Two of these hooks hold a tap-off box on busbar trunking. A quarter turn swings each one behind the casing's edge seam. Measure from the hook's axis and from the foot of its guide in the base.

- Casing: its side is 7.5 mm from the axis. The seam's back lies 10.1 ± 0.5 mm below the guide's foot.
- Guide: bore 9.65 mm at the foot, tapering 0.6° a side, up to 50.5 mm. The lowest 12 mm is only an outer half, whose two edges must stop the turn.
- Spring: 8 mm bore, from 50.5 to 67.5 mm up, pushing on the knob.
- Knob: above the spring; socket 8 mm deep, 7.6 mm round, with flats 5.85 mm apart. A 2.9 × 13 mm tapping screw, through the 2 mm of knob above the socket, holds it on the hook against the spring.

The hook can be drawn down 1.5 mm against the spring, which then pulls with 200 N. Indoors, 40 °C. Make 40,000 a year.

A pull of 200 N acts beside the shaft, on a seam whose depth varies by 1 mm. The hook is injection moulded in glass-filled nylon (PA6-GF30 V0) for strength and stiffness.

The leg reaches 12.5 mm from the axis, so 5 mm lies behind the casing's edge. Its upper face is 9.1 mm below the guide. The shallowest seam therefore still draws the spring by 0.5 mm, and the deepest by 1.5 mm. A ramp 1.7 mm deep on the leading edge covers both.

The neck is about 14 mm thick and clears the casing by 0.4 mm. The shaft starts at 9.4 mm and tapers with its bore. A long core keeps its wall near 2 mm. With the pull at mid-engagement, 10 mm off the axis, the shaft's foot sees 200 × 10/73 + 200/47 = 32 MPa.

A quarter collar swings between the guide's edges, which leaves about 90° of turn. Flats 5.6 mm apart drive the hook from the knob.

The model, in FreeCAD:

```python
"""Hook. The leg points to -y; the shoulder at z = 0 bears on the guide's foot. The hood is the guide's lowest 12 mm, its outer half."""

import math
import FreeCAD as App
import Part
from FreeCAD import Vector

SEAM = 54
WALL, RIB, RIB_DRAFT = 2.5, 2, 0.6
STAND = 1.6
EDGE_DEPTH = 20.5
HOOK_R = 7
HOOD = 12
LEG_L, LEG_W, LEG_T = 12.5, 8, 7.5
DRAW, LIFT = 1, 0.5  # the seam draws a hook out against its spring; after LIFT more, the knob lands on the base
NECK = STAND + EDGE_DEPTH - DRAW - HOOD
SHAFT_D, STEM_D, SHAFT_FLATS, LEAD_IN, PLAY = 9.4, 7.7, 5.6, 1.9, 0.25
COIL_L = 17
KNOB_SOCKET = 8
KNOB_Z = SEAM + DRAW + LIFT
COIL_Z = KNOB_Z - COIL_L
SMALL_PILOT = 2.4
KNOB_SCREW_L = 13


def lean(height):
    return height * math.tan(math.radians(RIB_DRAFT))


def rectangle(x, y, length, width, z):
    x0, x1 = x - length / 2, x + length / 2
    y0, y1 = y - width / 2, y + width / 2
    return Part.makePolygon([Vector(x0, y0, z), Vector(x1, y0, z), Vector(x1, y1, z), Vector(x0, y1, z), Vector(x0, y0, z)])


def post(size, z0, z1, x=0, y=0):
    """A boss, rib, hole or core: round (a diameter) or square (length, width), narrowing from z0 to z1."""
    height = abs(z1 - z0)
    inset = lean(height)
    if isinstance(size, tuple):
        length, width = size
        return Part.makeLoft([
            rectangle(x, y, length, width, z0),
            rectangle(x, y, length - 2 * inset, width - 2 * inset, z1),
        ], True, True)
    return Part.makeCone(size / 2, size / 2 - inset, height, Vector(x, y, z0), Vector(0, 0, z1 - z0))


def leg_outline(z, inset=0):
    """The leg's outline at z, with its two outer corners rounded."""
    corner_r = 1.5
    slant = math.atan2(HOOK_R - 0.3 - LEG_W / 2, LEG_L - 1.5)
    angle = math.degrees(slant)
    x = LEG_W / 2 + corner_r * math.tan(slant) - corner_r / math.cos(slant)
    y = corner_r - LEG_L
    right = Part.makeCircle(corner_r - inset, Vector(x, y, z), Vector(0, 0, 1), 270, 360 - angle)
    left = Part.makeCircle(corner_r - inset, Vector(-x, y, z), Vector(0, 0, 1), 180 + angle, 270)
    back_x = HOOK_R - 0.3 - inset * (math.tan(slant) + 1 / math.cos(slant))
    back_y = -1.5 - inset
    end = Part.makeLine(left.Vertexes[1].Point, right.Vertexes[0].Point)
    sides = Part.makePolygon([
        right.Vertexes[1].Point,
        Vector(back_x, back_y, z),
        Vector(-back_x, back_y, z),
        left.Vertexes[0].Point,
    ])
    return Part.Wire([end, right] + sides.Edges + [left])


foot, widest, top = -NECK - LEG_T, -NECK - LEAD_IN, HOOD + KNOB_Z + KNOB_SOCKET

leg_top, leg_foot = [
    Part.makeLoft([leg_outline(widest), leg_outline(z, lean(abs(z - widest)))], True, True)
    for z in (-NECK, foot)
]
# The leg's leading edge is a ramp that draws the box on to the trunking
ramp = Part.Face(Part.makePolygon([
    Vector(x, -2 * LEG_L, z)
    for x, z in (
        (1.5, -NECK), (-HOOK_R, -NECK), (-HOOK_R, widest + 0.2), (-LEG_W / 2, widest + 0.2), (1.5, -NECK),
    )
])).extrude(Vector(0, 2 * LEG_L, 0))
leg_top = leg_top.cut(ramp)

# The cone's seam is turned into the leg, so that its outside stays one face
barrel_d = 2 * (HOOK_R + lean(-widest))
barrel_foot = post(barrel_d, widest, foot).rotated(Vector(0, 0, 0), Vector(0, 0, 1), 90)

# A quarter collar that swings between the hood's edges, in one cone with the barrel below the shoulder
below = Part.makeBox(4 * HOOK_R, 4 * HOOK_R, 1 - widest, Vector(-2 * HOOK_R, -2 * HOOK_R, widest - 1))
quarter = post((2 * HOOK_R, 2 * HOOK_R), 0, HOOD - PLAY, -HOOK_R, -HOOK_R)
barrel = post(barrel_d, widest, HOOD - PLAY).common(below.fuse(quarter))

shaft = post(SHAFT_D, 0, HOOD + COIL_Z - PLAY)
stem = post(STEM_D, HOOD + COIL_Z - PLAY, top)
hook = barrel.multiFuse([barrel_foot, leg_top, leg_foot, shaft, stem])

# Flats for the knob, cores, and the screw's pilot
for s in (-1, 1):
    hook = hook.cut(post((4, SHAFT_D), top, top - KNOB_SOCKET, s * (SHAFT_FLATS / 2 + 2)))
hook = hook.cut(post(2 * (HOOK_R - WALL), foot, -3))
hook = hook.cut(post((LEG_W - 2 * RIB, LEG_L - RIB - HOOK_R), foot, -NECK - 3.5, 0, (RIB - LEG_L - HOOK_R) / 2))
hook = hook.cut(post(SHAFT_D - 2 * RIB, -3, top - KNOB_SCREW_L - RIB))
hook = hook.cut(post(SMALL_PILOT, top, top - KNOB_SCREW_L))

result = hook.removeSplitter()
Part.show(result)
```
